At the end of each suspension arm of a tracked vehicle, this piece holds two sealed ball bearings, 15 × 35 × 11 mm, for the axle of a wheel pair, and is welded into the arm, a 10 mm steel plate that lies on the track's middle plane. The two wheels start 32 mm either side of that plane and press on the bearings' inner rings at 30 mm, while the track's guide horns pass between them with their tips 32 mm from the axle. The wheel pair carries up to 1.85 kN, and half as much sideways at its 50 mm radius when the vehicle turns; outer rings stand still, mud is constant, and 600 are needed a year.

Turning sideways tips the wheels, so the bearings belong as far apart as the wheels allow. A hub 60 mm long puts their centres 49 mm apart. The tipping load is then 925 × 50 / 49 = 940 N, and with half the weight the worse-loaded bearing sees about 1.9 kN, half its static rating.

The hub is turned from thick S235 tube, which welds easily. Outside it is 42 mm through the plate and 44 mm beyond it. That step sits on the plate's face and sets the hub's position. The horns clear it by 10 mm.

Each seat is 11 mm deep, against a 31 mm bore that supports the outer ring. Welding distorts the seats, so they are turned undersize and bored in line afterwards to 35.04 mm. That leaves a film for retaining compound, enough for rings that don't turn.

The part in build123d (millimetres):

```python
"""Arm hub. stock is left in the seats, to be bored out after welding."""

from build123d import *

arm_t = 10
hub_d = 42
hub_w = 60
bond_gap = 0.04  # for retaining compound round the outer rings that stand still
B6202 = (15, 35, 11, 21.4)


def outline(points):
    """A polygon where its points are, facing up."""
    area = sum(a[0] * b[1] - b[0] * a[1] for a, b in zip(points, points[1:] + points[:1]))
    return Face(Wire.make_polygon(points if area > 0 else points[::-1]))


def turned(*profile):
    """A revolve about z of (diameter, z) corners; a third number chamfers that corner."""
    corners = [Vector(p[0] / 2, p[1]) for p in profile]
    points = []
    for k, (p, here) in enumerate(zip(profile, corners)):
        ends = (corners[k - 1], corners[(k + 1) % len(corners)])
        points += [here + (end - here).normalized() * p[2] for end in ends] if len(p) > 2 else [here]
    with BuildPart() as part:
        with BuildSketch(Plane.XZ):
            add(outline([(p.X, p.Y) for p in points]))
        revolve(axis=Axis.Z)
    return part.part


hub_seat = hub_w / 2 - B6202[2]
stock = 0

half, seat, mouth = hub_w / 2, B6202[1] + bond_gap - stock, 0.5 + stock / 2

result = turned((seat, -half, mouth), (hub_d, -half, 0.5), (hub_d, arm_t / 2), (hub_d + 2, arm_t / 2), (hub_d + 2, half, 0.5), (seat, half, mouth),
              (seat, hub_seat), (31, hub_seat), (31, -hub_seat), (seat, -hub_seat))
```
